A jig saw's plunger, 8.96 mm in diameter, strokes 22 mm up and down 3,000 times a minute. Its upper guide is a pivot. The lower guide, this part, must steady the plunger sideways yet let it swing 1.4° forward.

From the plunger's axis, at the guide's mid-height:
- the pivot is 58 mm above;
- a thicker part of the plunger, 9.2 mm in diameter, comes down to 6.8 mm above;
- the rotor's pinion begins 11 mm behind;
- a coil spring, 6 mm outside, presses from the front with 10 to 14 N, and a stop in the housing takes that force.

The moulded housing will get a pocket to suit the guide. A jammed blade pushes sideways with 86 N. The room is greased, with some dust. Quantity: 100,000 a year.

At 58 mm from the pivot, a swing of 1.4° moves the plunger 1.4 mm. So the guide is a block that slides forward in its pocket, with flat sides to keep it square.

Sintered steel suits it: the shape is pressed in one direction, and the pores hold oil. The bore is finished to 9 mm, which gives the plunger 0.04 mm of play.

It is 8 mm high, so 86 N makes only 86 / (9 x 8) = 1.2 MPa in the bore. Its 16 mm width leaves walls of 3.5 mm at the sides, where that force acts. The 14 mm depth leaves 2.5 mm front and back and stays 4 mm clear of the pinion. The front face is flat and takes the 6 mm spring.

The block tilts with the plunger, and its ends then rise or fall by 7 x sin 1.4° = 0.17 mm. The pocket therefore needs 0.2 mm above and below. The upright corners are rounded by 1 mm.

The model, in CadQuery:

```python
"""Lower guide."""

import cadquery as cq

GUIDE_BORE = 9
LOWER_GUIDE = (14, 16, 8)

result = (
    cq.Workplane("XY")
    .box(*LOWER_GUIDE)
    .edges("|Z")
    .fillet(1)
    .faces(">Z")
    .workplane()
    .hole(GUIDE_BORE)
)
```
